Solder wire comes off a reel that turns freely on this part, on the moving head of a soldering machine. The reel weighs up to 1 kg, is up to 70 mm wide and has a bore of 13 to 15 mm. Behind it stands a 6 mm plate with a hole for one M5 screw, and the spindle projects from the plate horizontally. At the free end a removable collar, 16 mm across and held by an M5 screw, keeps the reel on. The head starts and stops sideways at about 5 m/s², and 300 spindles are needed each year.

At 12 mm diameter the spindle passes the smallest bore with 1 mm to spare and still has room for an M5 thread in each end. It is turned from 6061 bar and anodised.

The foot widens to 18 mm. It gives the single screw a broad face to clamp against the plate, and a cone leads from it down to the running diameter, which keeps the reel off the plate. Beyond the cone 78 mm remains, so a 70 mm reel turns without rubbing on the collar.

A full reel puts 10 N about 47 mm from the plate: 470 N mm, or under 3 MPa in a 12 mm bar. Starts and stops add about half as much force. Both threads are 12 mm deep.

CAD program (CadQuery, mm):

```python
"""Spool spindle."""

import cadquery as cq

PITCH = {2: 0.4, 3: 0.5, 4: 0.7, 5: 0.8, 6: 1, 8: 1.25}
SPINDLE_D = 12
SPINDLE_L = 86


def tapped(body, face, size, depth):
    """Blind threads, drilled three pitches deeper."""
    drill = round(size - PITCH[size], 1)
    return body.faces(face).workplane().cboreHole(drill, size, depth, depth + 3 * PITCH[size])


def turned(*outline):
    """A revolve about Z through (diameter, z)."""
    half = cq.Workplane("XZ").polyline([(d / 2, z) for d, z in outline]).close()
    return half.revolve(360, (0, 0, 0), (0, 1, 0))


spindle = turned((0, 0), (17, 0), (18, 0.5), (18, 5), (SPINDLE_D, 8), (SPINDLE_D, SPINDLE_L - 0.5), (SPINDLE_D - 1, SPINDLE_L), (0, SPINDLE_L))
spindle = tapped(spindle, "<Z", 5, 12)
spindle = tapped(spindle, ">Z", 5, 12)

result = spindle
```
